The free end of a milling machine's horizontal feed screw needs a support that lets the screw grow lengthwise. Its ball bearing is 32 mm outside and 9 mm wide, and its rear face is level with the floor of a half-round pocket in the column, 42 mm in radius about the screw's axis, open above the axis and to the front.

The pocket floor has two M5 threads, 33 mm below the axis and 15 mm to either side. A sliding casting passes overhead, with its underside 35 mm above the axis. The far end of the screw takes all thrust, so in normal running only about 10 N of screw weight rests here, at 1,000 rpm and in oil mist. The builder makes 25 machines a year.

With only 10 N to carry in normal running, location decides the shape. I turn a disc from S235, 83.9 mm in diameter, so that the half-round pocket places it sideways and in height. The two M5 screws then only hold it against the pocket floor.

Its bore is 32 mm and runs straight through, without a shoulder, so the bearing can slide as the screw warms up. A thickness of 12 mm covers the 9 mm bearing and leaves 3 mm in front of it.

A full disc would reach 42 mm above the axis and strike the casting that passes at 35 mm. I mill a flat at 30 mm, which leaves 5 mm of clearance. Chamfers of 0.5 mm on bore and rim help both fits to start.

The part in build123d (millimetres):

```python
"""End bush. z runs along the screw's axis, from the bush's front face to the pocket floor; x points down."""

import math
from build123d import *

CLEAR = {3: 3.4, 4: 4.5, 5: 5.5, 6: 6.6, 8: 9, 10: 11, 12: 13.5, 16: 17.5}


def grid(us, vs):
    return [(u, v) for u in us for v in vs]


BUSH_D, BUSH_Y, BUSH_SCREWS = 84, (8, 20), grid((33,), (-15, 15))
CUT = Mode.SUBTRACT


def point(axis, along, across):
    u, v = across[:2]
    return Vector({"x": (along, u, v), "y": (u, along, v), "z": (u, v, along)}[axis])


def way(axis, sign=1):
    return point(axis, math.copysign(1, sign), (0, 0))


def sketch(axis, along, corners):
    """A face through corners (u, v) or (u, v, radius)."""
    spots = [point(axis, along, c) for c in corners]
    edges, ends = [], []
    for k, c in enumerate(corners):
        here, r = spots[k], c[2] if len(c) > 2 else 0
        back, on = (spots[k - 1] - here).normalized(), (spots[(k + 1) % len(spots)] - here).normalized()
        half = math.radians(back.get_angle(on)) / 2
        ends.append((here + back * (r / math.tan(half)), here + on * (r / math.tan(half))) if r else (here, here))
        if r:
            edges.append(Edge.make_three_point_arc(ends[-1][0], here + (back + on).normalized() * (r / math.sin(half) - r), ends[-1][1]))
    edges += [Edge.make_line(a[1], b[0]) for a, b in zip(ends, ends[1:] + ends[:1]) if (a[1] - b[0]).length > 1e-5]
    return Face(Wire.combine(edges, 1e-4)[0])


def block(x0, x1, y0, y1, z0, z1, mode=Mode.ADD):
    (x0, x1), (y0, y1), (z0, z1) = sorted((x0, x1)), sorted((y0, y1)), sorted((z0, z1))
    add(Solid.make_box(x1 - x0, y1 - y0, z1 - z0, Plane((x0, y0, z0))), mode=mode)


def rods(axis, start, end, centres, d, mode=Mode.ADD):
    add([Solid.make_cylinder(d / 2, abs(end - start), Plane(point(axis, start, c), z_dir=way(axis, end - start))) for c in centres], mode=mode)


def holes(axis, start, end, centres, d):
    rods(axis, start, end, centres, d, CUT)


def turned(profile, mode=Mode.ADD):
    """Revolves a half section of (diameter, z) or (diameter, z, radius) about z."""
    revolve(sketch("y", 0, [(p[0] / 2, *p[1:]) for p in profile]), Axis.Z, mode=mode)


t = BUSH_Y[1] - BUSH_Y[0]
with BuildPart() as bush:  # holds the floating bearing of the feed screw
    turned([(33, 0), (BUSH_D - 1.1, 0), (BUSH_D - 0.1, 0.5), (BUSH_D - 0.1, t - 0.5), (BUSH_D - 1.1, t), (33, t), (32, t - 0.5), (32, 0.5)])
    block(-50, -30, -50, 50, 0, t, CUT)
    holes("z", 0, t, BUSH_SCREWS, CLEAR[5])

result = bush.part
```
